One bracket has two jobs at the right front of a mobile robot: it holds a servo driver upright and gives the plastic cover two screw points.

Take the floor plate's top as height zero, the driver's back as the upright datum plane, and the driver's middle as zero along the robot. The driver is 150 long, 100 high and 34 deep, weighs 0.65 kg and is lowered in from above on the inward side. Its M4 threads are at ±45 along, 25 and 91 high.

The cover's seats are 178 high: one 103.5 rearward and 34.5 inward, one 103.5 forward and 67.5 inward. Both take M4 screws from above, which only hold the cover down. The floor has M5 threads at ±40, 12.5 inward.

The cover's wall is 6.5 outside the datum plane at the top. Yearly need: 1,000.

With only 6.5 mm between the plane of the driver's back and the cover's wall at the top, the upright has to be a single sheet. I use 3 mm S235, laser cut and bent on the brake, then powder coated. The foot and both cover tabs bend inward, so nothing but the driver's low screw heads stands outside.

The web is 110 wide at the floor, enough for the foot's two screws, and spreads to 229 at the top to reach the cover's seats. The tabs are 22 wide and end 12 past their holes, so the forward one is longer. Between them 185 mm stays open, and the 150 mm driver drops straight in.

Three millimetres is too thin for a good M4 thread, so the tabs have 5.4 mm holes for press-in nuts. The driver is screwed on from outside through 4.5 mm holes, which can be reached before the cover goes on.

The part in CadQuery (millimetres):

```python
"""Right driver frame."""

import cadquery as cq

FRONT, REAR = -1, 1
LEFT, RIGHT = -1, 1
ENDS, SIDES = (FRONT, REAR), (LEFT, RIGHT)


def corners(dx, dy, centre=(0, 0)):
    return [(centre[0] + i * dx, centre[1] + j * dy) for i in ENDS for j in SIDES]


CLEARANCE = {3: 3.4, 4: 4.5, 5: 5.5, 6: 6.6, 8: 9.0}
GROUND_CLEARANCE = 20
BASE_T = 8
FLOOR = GROUND_CLEARANCE + BASE_T
DECK_SCREW_X = (98, 305)
DECK_SCREW_Y = {FRONT: (267, 234), REAR: (267, 267)}  # at the front, the foremost screw stands further inward
DECK_SEAT = {FRONT: 206, REAR: 173}
FRAME_T = 3
FRAME_Y, FRAME_FOOT, FRAME_TAB_END, FRAME_TAB_W = 303, 281, 12, 22
FRAME_MID = sum(DECK_SCREW_X) / 2
FRAME_SCREW_Y, FRAME_FOOT_HALF, FRAME_BOLT = 289, {FRONT: 55, REAR: 82}, {FRONT: 40, REAR: 70}
DRIVER_XZ = (-FRAME_MID, 86)
DRIVER_BOLTS = corners(45, 33, (0, DRIVER_XZ[1] - FLOOR))
FRAME_TABS = [x - FRAME_MID for x in DECK_SCREW_X]
CLINCH_HOLE = {3: 4.2, 4: 5.4}
end = FRONT
side = RIGHT

nuts = [(y - FRAME_Y, -end * side * along) for along, y in zip(FRAME_TABS, DECK_SCREW_Y[end])]
top, span, t = DECK_SEAT[end] - FLOOR, FRAME_TABS[1] + FRAME_TAB_W / 2, FRAME_T
half = [
    (FRAME_FOOT_HALF[end], 0),
    (FRAME_FOOT_HALF[end], 60),
    (span, top - 30),
    (span, top),
    (span - FRAME_TAB_W, top),
    (span - FRAME_TAB_W, top - 10),
]

# Foot, web and tabs of a cover frame; x points outward from the web's middle.
foot_x = FRAME_FOOT - FRAME_Y
tab_x = min(DECK_SCREW_Y[end]) - FRAME_TAB_END - FRAME_Y
bend_x = -1.5 * t

# square bends with an inside radius of one thickness
frame = (
    cq.Workplane("XZ")
    .moveTo(foot_x, 0)
    .lineTo(bend_x, 0)
    .tangentArcPoint((t / 2, 2 * t), relative=False)
    .lineTo(t / 2, top - 2 * t)
    .tangentArcPoint((bend_x, top), relative=False)
    .lineTo(tab_x, top)
    .lineTo(tab_x, top - t)
    .lineTo(bend_x, top - t)
    .tangentArcPoint((-t / 2, top - 2 * t), relative=False)
    .lineTo(-t / 2, 2 * t)
    .tangentArcPoint((bend_x, t), relative=False)
    .lineTo(foot_x, t)
    .close()
    .extrude(span, both=True)
)

outline = (
    cq.Workplane("YZ")
    .polyline(half + [(-y, z) for y, z in reversed(half)])
    .close()
    .extrude(FRAME_Y, both=True)
)
frame = frame.intersect(outline)

foot_holes = (
    cq.Workplane("XY")
    .pushPoints([(FRAME_SCREW_Y - FRAME_Y, way * FRAME_BOLT[end]) for way in ENDS])
    .circle(CLEARANCE[5] / 2)
    .extrude(t)
)
frame = frame.cut(foot_holes)

# the tab of the outer deck screw is shorter
x, y = max(nuts)
tab_trim = cq.Workplane("XY").box(FRAME_Y, 2 * FRAME_TAB_W, 2 * t).translate((x - FRAME_TAB_END - FRAME_Y / 2, y, top))
frame = frame.cut(tab_trim)

nut_holes = (
    cq.Workplane("XY", origin=(0, 0, top - t))
    .pushPoints(nuts)
    .circle(CLINCH_HOLE[4] / 2)
    .extrude(t)
)
frame = frame.cut(nut_holes)

driver_holes = (
    cq.Workplane("YZ")
    .pushPoints(DRIVER_BOLTS)
    .circle(CLEARANCE[4] / 2)
    .extrude(t, both=True)
)
frame = frame.cut(driver_holes)

result = frame
```
